Rain must stay out of a robot's control cabinet, which is to reach IP65. The cabinet is an open-topped sheet box, 300 × 234 mm outside with 2 mm walls. Its lid is also 2 mm aluminium and is held by only two screws at each end, which set its underside 4 mm above the rim. The lid's skirts hang 4 mm outside the cabinet's walls. Design the seal between lid and rim; it should stay with the lid when that is taken off for service. One is needed per robot, 12 a year.

With so few screws, a thin lid would bow off solid rubber and leak midway along its sides. Soft foam closes at a much lower force, so I use a 6 mm sheet, which the 4 mm gap squeezes by a third. It must be closed-cell foam, such as EPDM: squeezed so little, open cells would let water through.

The seal is a single frame, so there are no joints at the corners to leak. It measures 304 × 238 mm outside and is 11 mm wide. The rim presses into it 2 mm from the outer edge, so the lid can sit up to 2 mm off centre before the foam on one side begins to leave the rim; its screws keep it closer than that. The 7 mm inside the rim give the glue more area. Outside, 2 mm remain to the skirts, so the foam isn't trapped there when the lid goes on.

It is cut flat from the roll and glued to the lid. Outer and inner corners are rounded by 3 mm, which makes the frame less likely to tear when it is handled.

The part in build123d (millimetres):

```python
"""Lid seal."""

from functools import cache
from build123d import *

CABINET = (300, 234, 186)
LID_GAP = 4
LID_SEAL = 6


def plate(length, width, t, r=3, at=(0, 0, 0), mode=Mode.ADD):
    with BuildSketch(Plane(origin=at)) as outline:
        RectangleRounded(length, width, r) if r else Rectangle(length, width)
    extrude(outline.sketch, amount=t, mode=mode)


@cache
def make_lid_seal():
    with BuildPart() as seal:
        plate(CABINET[0] + LID_GAP, CABINET[1] + LID_GAP, LID_SEAL)
        plate(CABINET[0] - 18, CABINET[1] - 18, LID_SEAL, mode=Mode.SUBTRACT)
    return seal.part


result = make_lid_seal()
```
